We need the body of the wheel that drives our palm climber up the bark. Thirty a year.

Datum: the wheel's middle, z along the axle toward the motor.

- **Tread:** a rubber strip 4 mm thick and 48 mm wide, wrapped on to 124 mm outside. Four 3 mm wood screws hold its ends, 8° either side of the seam at z = ±12.
- **Drive:** a steel bar, 71 × 26 mm, with its outer face at z = -6 and two M6 threads 55 mm apart. The axle's end passes through it to z = -12; it is 16 mm across with flats 11 mm apart, and has an M6 thread in its centre.
- **Bearing housing:** 35 mm across from z = 2, with a 54 mm flange from z = 23. The fork's cheek starts at z = 28.

Loads are 230 N from the trunk and 10 N m at a stall. It runs in wet, dusty sap.

Thirty a year does not pay for a mould, and the shape wants ribs, pockets and bosses. Printed PA12 gives all of them in one piece and stands the wet.

The body is a drum, 116 mm outside and 48 mm wide, with a 4 mm rim. It is open toward the motor, so the bearing housing reaches inside and the trunk's load passes close to the bearings.

A 4 mm web closes the outer side. On it stands a 20 mm wide pad up to z = -6, where the steel bar seats. Two bolts through it carry the stall: 10 N m/55 mm = 182 N each. Six ribs, 3 mm thick, run from the pad to the rim.

The pocket for the axle's end is 0.6 mm deeper than the axle reaches, so the wheel seats on the bar first. Under the seam, four 8 mm bosses give the tread's screws more depth than the rim alone.

CAD program (CadQuery, mm):

```python
"""Wheel. A dished drum, open toward the motor, with four bosses under the tyre's seam."""

from math import cos, radians, sin
import cadquery as cq

CLEAR = {3: 3.4, 4: 4.5, 5: 5.5, 6: 6.6}  # ISO 273 medium
WHEEL_D = 124
WHEEL_W = 48
TYRE_T = 4
RIM_T = 4
SEAM_SCREWS = [(a, z) for a in (8, 352) for z in (-12, 12)]
SEAM_SCREW_D = 3
COLLAR_D = 16
AXLE_FLATS = 11
AXLE_NOSE = -12
HUB_SEAT = 0
HUB_T, WHEEL_BOLTS, WHEEL_WEB, WHEEL_BOSS = 6, 55, -18, -22


def polar(r, angle):
    return r * cos(radians(angle)), r * sin(radians(angle))


def rod(d, length, at=(0, 0, 0), along=(0, 0, 1)):
    return cq.Workplane(obj=cq.Solid.makeCylinder(d / 2, length, cq.Vector(*at), cq.Vector(*along)))


def axle_eye(play, depth):
    flats = cq.Workplane("XY").box(2 * COLLAR_D, AXLE_FLATS + play, depth, centered=(True, True, False))
    return cq.Workplane("XY").circle((COLLAR_D + play) / 2).extrude(depth).intersect(flats)


r, half, pad = WHEEL_D / 2 - TYRE_T, WHEEL_W / 2, HUB_SEAT - HUB_T
p = (
    cq.Workplane("XZ")
    .polyline([(0, WHEEL_BOSS), (11, WHEEL_BOSS), (14, WHEEL_WEB), (40, WHEEL_WEB), (42, WHEEL_WEB - 3), (49, WHEEL_WEB - 3),
               (51, -half), (r, -half), (r, half), (r - RIM_T, half), (r - RIM_T, WHEEL_WEB + 4), (0, WHEEL_WEB + 4)])
    .close()
    .revolve(360, (0, 0, 0), (0, 1, 0))
)

web = cq.Workplane("XY", origin=(0, 0, WHEEL_WEB))
p = p.union(web.slot2D(WHEEL_BOLTS + 20, 20).extrude(pad - WHEEL_WEB))
rib = web.rect(2 * r - RIM_T, 3).extrude(pad - WHEEL_WEB)
for a in (30, 90, 150):
    p = p.union(rib.rotate((0, 0, 0), (0, 0, 1), a))

p = p.cut(axle_eye(0.4, half).translate((0, 0, AXLE_NOSE - 0.6)))
p = p.cut(
    cq.Workplane("XY")
    .pushPoints([(x, 0) for x in (-WHEEL_BOLTS / 2, 0, WHEEL_BOLTS / 2)])
    .circle(CLEAR[6] / 2)
    .extrude(-half)
)

for a, z in SEAM_SCREWS:
    inward = (*polar(-1, a), 0)
    p = p.union(rod(8, 7, (*polar(r - 1, a), z), inward))
    p = p.cut(rod(0.75 * SEAM_SCREW_D, 8, (*polar(r, a), z), inward))

result = p
```
